Design the lower half of a drone's body shell, 30 a year, for outdoor use and light rain. Measure from the centre axis and up from the belly's underside. The upper half meets it at 49.5 mm. Six arm sockets, 43 mm across, lie at 60° steps from x on axes that start 26 mm up and rise 4° outward; each takes two M3 screws 337 mm out, 60° either side of straight down. A 51 mm collar turns on each socket from 358 mm out. An inner frame with a flat 250 mm floor carries the rotors' thrust, and a 244 mm plate lies outside under the belly. Through all three pass eight M4 bolts at x ±78, y ±67.5 and ±88.5, six M3 below the arms, 104 mm out, an M10 connector at (-100, -30) and an M6 port at (100, -30). The frame's braces to the sockets are upright plates 5 mm thick, which bend easily sideways; there the shell must hold the arms against the motors' torque, 2.8 N m each at most. Two 2.4 GHz antennas, 50 × 16 mm, need flat seats inside at x ±170 and must radiate through the wall.

The frame takes the thrust, so this wall has to hold the arms sideways, keep its shape, shed rain and let radio through. Near its end a stub is a tube of 46 × 1.3 mm, both halves together, with a section modulus of about 2000 mm³. The motor's 2.8 N m put 2800 / 2000 = 1.4 MPa on it, and ASA yields at about 40 MPa. ASA does all four and stands sunlight. At 30 a year it is vacuum-formed over one plug, then trimmed and drilled; the finished wall is 1.3 mm.

The body is 400 mm across at the seam, and its belly is flat out to 128 mm, enough for the floor. Six stubs grow out of it with 14 mm blends and are cut off 355 mm out, about 2 mm short of the collars. Their bore leaves about 0.3 mm round each socket for adhesive. The seam runs within 2 mm of the stubs' widest line, so the skin draws off its plug.

Beyond the flat the round belly curves upward, which would tilt the antennas. A keel from side to side, with a flat of about 403 × 35 mm and sides drafted 22°, gives them level seats.

Bolt holes have normal clearance: 4.5 mm for M4 and 3.4 mm for M3.

CAD program (build123d, mm):

```python
"""Lower skin. The belly's underside, from which the brief measures heights, lies at z = 335."""

import functools
import math
from build123d import *
from build123d.topology import SkipClean

CLEAR = {2: 2.4, 3: 3.4, 4: 4.5}  # clearance holes, ISO 273 medium
SKIN = 1.3
SKIN_R = 5
SEAM_BOND = 0.16
BELLY_Z, PART_Z, LEDGE_Z, RIM_Z = 335, 384.5, 427, 437
CONE = 599.5  # radius plus height on the 45 degree shoulder of the body's upper half
HULL_ROWS = [(128, BELLY_Z), (162, 349), (188, 367), (200, PART_Z), (196.5, 399), (CONE - 412, 412), (CONE - 424, 424)]
LEDGE_R = 162
RIM_R = 157
ARM_COUNT, DIHEDRAL, AXIS_Z = 6, 4, 361  # the arms' axes meet at AXIS_Z
STUB_ROWS = [(150, 50, 31, PART_Z), (200, 46, 30, PART_Z), (245, 38, 28.5, PART_Z), (285, 27.5, 26, 383),
             (318, 23.3, 23.3, 383.3), (345, 23.1, 23.1, 385.1), (375, 23.1, 23.1, 387.2)]  # radius, half width, half height, centre
STUB_END, STUB_BLEND, STUB_R = 355, 14, 23.1
KEEL, KEEL_Z, KEEL_DRAFT, KEEL_R = (408, 40, 16), (336, 372), 22, 4  # length, width and corner of its flat
FLOOR_SCREW_R = 104
RING_SCREW_R = 100
STUB_SCREW_S, STUB_SCREW_ANGLES = 337, (60, 120, 240, 300)
LEG_Y = 78
CLAMP_X = 78
CLAMP_BOLT_Y = 10.5
PAYLOAD_AT, PAYLOAD_HOLE, VENT_AT, VENT_HOLE = (-100, -30), 10.5, (100, -30), 6.5
UP = (Align.CENTER, Align.CENTER, Align.MIN)


def sin(angle):
    return math.sin(math.radians(angle))


def cos(angle):
    return math.cos(math.radians(angle))


def around(radius, angles):
    return [(radius * cos(a), radius * sin(a)) for a in angles]


def corners(length, width):
    return [(x * length / 2, y * width / 2) for x, y in ((1, 1), (-1, 1), (-1, -1), (1, -1))]


def pins(places, d, reach):
    """Cylinders that reach both ways from each place, to cut many holes through a skin at once."""
    with Locations(*places):
        Cylinder(d / 2, 2 * reach, rotation=(0, 0, 200))


def on(z, points, flip=False):
    return [Pos(x, y, z) * Rot(180 * flip, 0, 0) for x, y in points]


def drum(d, z0, z1, at=(0, 0), mode=Mode.ADD):
    with Locations((*at, z0)):
        Cylinder(d / 2, z1 - z0, align=UP, mode=mode)


def both(half):
    return -half, half


def radial(s, angle, radius):
    """A place on an arm, facing outward; the angle is taken from the top."""
    return Pos(s, 0, 0) * Rot(angle, 0, 0) * Pos(0, 0, radius)


BAYS = [Rot(0, 0, 360 / ARM_COUNT * k) for k in range(ARM_COUNT)]
ARM = Pos(0, 0, AXIS_Z) * Rot(0, -DIHEDRAL, 0)
ARMS = [bay * ARM for bay in BAYS]
STUB_HOLES = [radial(STUB_SCREW_S, a, STUB_R + 0.05) for a in STUB_SCREW_ANGLES]
FLOOR_SCREWS, RING_SCREWS = (around(r, range(0, 360, 360 // ARM_COUNT)) for r in (FLOOR_SCREW_R, RING_SCREW_R))
CLAMPS = corners(2 * CLAMP_X, 2 * LEG_Y)
CLAMP_BOLTS = [(x, y + dy) for x, y in CLAMPS for dy in both(CLAMP_BOLT_Y)]
BELLY_HOLES = [(CLAMP_BOLTS, CLEAR[4]), (FLOOR_SCREWS, CLEAR[3]), ([PAYLOAD_AT], PAYLOAD_HOLE), ([VENT_AT], VENT_HOLE)]


def flank(inset):
    """Points on the round body's side, that far inside it."""
    side = Edge.make_spline([Vector(*row) for row in HULL_ROWS], [Vector(1, 0), Vector(-1, 1).normalized()])
    return [side @ (k / 12) + (side % (k / 12)).rotate(Axis.Z, 90) * inset for k in range(13)]


def hull_section(inset):
    """Half of the round body's section, less a wall of that thickness."""
    points = flank(inset)
    lean = (LEDGE_R - RIM_R) / (RIM_Z - LEDGE_Z)
    lip = inset * (math.hypot(1, lean) - lean)
    ledge, rim = LEDGE_Z - inset, RIM_Z - inset
    with BuildSketch(Plane.YZ) as sketch:
        with BuildLine():
            Spline(*points, tangents=[(1, 0), (-1, 1)])
            FilletPolyline(points[-1], (CONE - inset * math.sqrt(2) - ledge, ledge), (LEDGE_R - lip, ledge), (RIM_R - lip, rim), (0, rim),
                           radius=[SKIN_R - inset, SKIN_R / 2 + inset, SKIN_R - inset])
            Polyline((0, rim), (0, BELLY_Z + inset), points[0])
        make_face()
    return sketch.sketch


@functools.cache
def bowl(inset=0.0):
    """The round body without its stubs, less a wall of that thickness."""
    section = hull_section(inset)
    with BuildPart() as body:
        revolve(section, Axis.Z)
    return body.part


def oval(half_width, half_height, z):
    points = [Vector(half_width * sin(a), z + half_height * cos(a)) for a in range(0, 360, 30)]
    return Edge.make_spline(points, periodic=True, parameters=list(range(len(points) + 1)))


@functools.cache
def hull(inset=0.0):
    """The whole body, less a wall of that thickness: bowl, six blended stubs and the keel."""
    with BuildPart() as stub:
        for r, width, height, z in STUB_ROWS:
            with BuildSketch(Plane.YZ.offset(r)):
                make_face(oval(width - inset, height - inset, z))
        loft()
    with BuildPart() as keel:
        shrink = inset * (1 - sin(KEEL_DRAFT)) / cos(KEEL_DRAFT)
        with BuildSketch(Plane.XY.offset(KEEL_Z[0] + inset)):
            RectangleRounded(KEEL[0] - 2 * shrink, KEEL[1] - 2 * shrink, KEEL[2] - shrink)
        extrude(amount=KEEL_Z[1] - KEEL_Z[0], taper=-KEEL_DRAFT)
        fillet(keel.edges().group_by(Axis.Z)[0], KEEL_R - inset)
    core = bowl(inset)
    with BuildPart() as body:
        add(core)
        with Locations(*BAYS):
            add(stub.part)
        roots = [e for e in body.edges() if 150 < math.hypot((e @ 0.5).X, (e @ 0.5).Y) < 215 and 345 < (e @ 0.5).Z < 420 and abs((e @ 0.5).X) > 1]
        fillet(roots, STUB_BLEND + inset)
        add(keel.part)
    return body.part


def half_shell(side):
    """The skin above (1) or below (-1) the seam, trimmed at the stubs' ends: its outer faces, inner faces and rims, knitted."""
    seam = PART_Z + side * SEAM_BOND / 2
    with BuildPart() as trim:
        drum(3 * STUB_END, BELLY_Z - 10, RIM_Z + 10)
        with BuildSketch(Plane.XY.offset(seam)):
            RegularPolygon(STUB_END, ARM_COUNT, major_radius=False, rotation=30)
        extrude(amount=side * 80, mode=Mode.SUBTRACT)
    bodies = hull(), hull(SKIN)
    with SkipClean():
        outer, inner = (body.cut(trim.part).faces() for body in bodies)
    cut = [f for f in outer + inner if f.geom_type == GeomType.PLANE and (abs(f.center().Z - seam) < 0.01 or math.hypot(f.center().X, f.center().Y) > STUB_END - 5)]
    rims = [rim for f in cut if f in outer for rim in f.cut(*[g for g in cut if g in inner]).faces()]
    return Solid(Shell([f for f in outer + inner if f not in cut] + rims))


def pierced(shell, openings):
    with SkipClean(), BuildPart() as skin:
        add(shell, clean=False)
        add(openings, clean=False, mode=Mode.SUBTRACT)
    return skin.part


def stub_holes(side):
    return [arm * place for arm in ARMS for place, angle in zip(STUB_HOLES, STUB_SCREW_ANGLES) if side * cos(angle) > 0]


with BuildPart() as openings:
    pins(stub_holes(-1), CLEAR[3], 3)
    for points, d in BELLY_HOLES:
        pins(on(BELLY_Z, points), d, 3)

result = pierced(half_shell(-1), openings.part)
```
